A 2.2 kg touchscreen, 378 × 234 mm, needs a mounting plate between its back and a tilting steel fork. The screen offers four M4 holes, 8 mm deep, on a 75 mm square about the common centre. The fork's back is flat over 26 mm of width and is 30 mm high, on the same centre. The fitter must be able to level the picture by 5° either way. A hand pushing one side edge puts 50 N on it at 189 mm from the centre. The plate is seen from behind in a clinic and is wiped daily; 200 are wanted each year.

Levelling calls for slots that follow a circle, and a laser cuts those at no extra cost. The plate is 4 mm S235, welded to the fork and painted black with it.

The four holes lie 53 mm from the centre. Each becomes a 4.5 mm slot along that circle, 5° to each side. A push at the screen's edge tries to turn it with 50 × 0.189 = 9.5 N m, which is 9,450 / (4 × 53) = 45 N at each screw. The clamped M4 screws hold that by friction.

At 93 mm square, about 3.6 mm of metal remains outside the slots' ends. The 9 mm corner radius is centred on the screw pattern. M4 × 10 screws pass the plate and enter the screen by 6 mm, short of the bottom of its holes.

The part in OpenSCAD (millimetres):

```openscad
// Screen plate. Welded to the fork's back; its slots let the screen be levelled.

$fn = 96;
eps = 0.01;

VESA = 75;
VESA_PLATE = 93;
VESA_T = 4;
CLEAR_4 = 4.5;

VESA_R = VESA / sqrt(2);
LEVEL_PLAY = 5;

function polar(r, a) = r * [cos(a), sin(a)];

module arc_slot(radius, width, start, end) {
    arc_steps = 10;
    cap_steps = $fn / 2;
    arc = [for (i = [0 : arc_steps]) start + (end - start) * i / arc_steps];
    cap = [for (i = [1 : cap_steps - 1]) 180 * i / cap_steps];

    polygon(concat(
        [for (a = arc) polar(radius + width / 2, a)],
        [for (a = cap) polar(radius, end) + polar(width / 2, end + a)],
        [for (i = [arc_steps : -1 : 0]) polar(radius - width / 2, arc[i])],
        [for (a = cap) polar(radius, start) + polar(width / 2, start + 180 + a)]
    ));
}

module slab(width, length, radius, height) {
    linear_extrude(height)
        offset(r = radius)
            square([width - 2 * radius, length - 2 * radius], center = true);
}

difference() {
    slab(VESA_PLATE, VESA_PLATE, (VESA_PLATE - VESA) / 2, VESA_T);
    for (corner = [45 : 90 : 315])
        translate([0, 0, -eps])
            linear_extrude(VESA_T + 2 * eps)
                arc_slot(VESA_R, CLEAR_4, corner - LEVEL_PLAY, corner + LEVEL_PLAY);
}
```
